A crate fork hangs from an upright box mast, 120 mm fore and aft and 80 wide. Two side plates, one on each 80 mm-apart face, join the mast to the fork's sole plate; design one. The datum is a 25 mm cross pin on the mast's centreline, which passes through both plates. The mast ends 249 mm below it, and the sole's upper face is 359 mm below, 138 mm long and centred on the mast. The crates weigh 2.45 kN, with their centre 402 mm behind the mast's centreline. A sensor flap swings behind the mast, so between 120 and 330 mm below the pin nothing may project past the rear face. The hall is damp, and 200 plates are needed a year.

Between mast and sole lies a 110 mm gap that these plates bridge, and there they carry the whole overhung load. S355 plate, 8 mm thick and laser cut, allows any outline at no extra cost and welds to both neighbours.

The head is rounded and overlaps the mast by 312 mm, which gives long weld runs. A 25.25 mm hole takes the pin, which locates the plate for welding. Level with the flap the rear edge draws in to 38 mm from the centreline, 22 mm inside the mast's face. At the bottom the plate spreads to 132 mm, close to the sole's full length.

The weakest place is the waist, 284 mm below the pin, about 69 mm wide with its radii. The moment there is 2.45 kN x 0.415 m = 1.02 kN m. Two plates have 12.7 cm³, so they see about 80 MPa.

The part in build123d (millimetres):

```python
"""Foot cheek."""

from build123d import *

HOOD_T = 8
FOOT_PIN_Z = -2131
FOOT_PIN_BORE = 25.25
BEAM = (100, 60, 4, 8)
BEAM_Z = -2530
SOLE_T = 10
BEAM_TOP = BEAM_Z + BEAM[1] / 2
FOOT_H = FOOT_PIN_Z - BEAM_TOP - SOLE_T
FOOT_CHEEK = [(-64, 63, 60), (-64, -40, 60), (-38, -85, 80), (-38, -254, 30), (-16, -284, 20), (-66, -340), (-66, -FOOT_H), (66, -FOOT_H), (66, -340), (44, -284, 25), (92, -220, 50), (46, -100, 100), (64, -40, 60), (64, 63, 60)]


def drill(drillings):
    cuts = []
    for h in drillings:
        steps = [(h.tap / 2, 0), (h.tap / 2, h.thread), (h.d / 2, h.thread)] if h.tap else [(h.sink / 2, 0), (h.d / 2, (h.sink - h.d) / 2)] if h.sink else [(h.d / 2, 0)]
        across = Plane(h.at, z_dir=h.along)
        with BuildSketch(Plane(h.at, across.x_dir, -across.y_dir)) as half:
            Polygon((0, 0), *steps, (h.d / 2, h.depth), (0, h.depth + 0.3 * h.d), align=None)
        cuts.append(revolve(half.sketch, Axis(h.at, h.along), mode=Mode.PRIVATE))
    if cuts:
        add(cuts, mode=Mode.SUBTRACT)


def outline(points):
    """A face through corners (x, y) or (x, y, radius)."""
    if sum(a[0] * b[1] - a[1] * b[0] for a, b in zip(points, points[1:] + points[:1])) < 0:
        points = points[::-1]
    with BuildSketch() as face:
        Polygon(*[p[:2] for p in points], align=None)
        for p in points:
            if len(p) > 2:
                fillet(face.vertices().sort_by_distance(p[:2])[0], p[2])
    return face.sketch


def pierce(spots, d):
    with Locations(*[at[:2] for at in spots]):
        Circle(d / 2, mode=Mode.SUBTRACT)


CENTRE = [(0, 0)]
points = FOOT_CHEEK
t = HOOD_T
drillings = ()
cuts = [(CENTRE, FOOT_PIN_BORE)]

with BuildPart() as piece:
    with BuildSketch():
        add(outline(points))
        for spots, d in cuts:
            pierce(spots, d)
    extrude(amount=t)
    drill(drillings)

result = piece.part
```
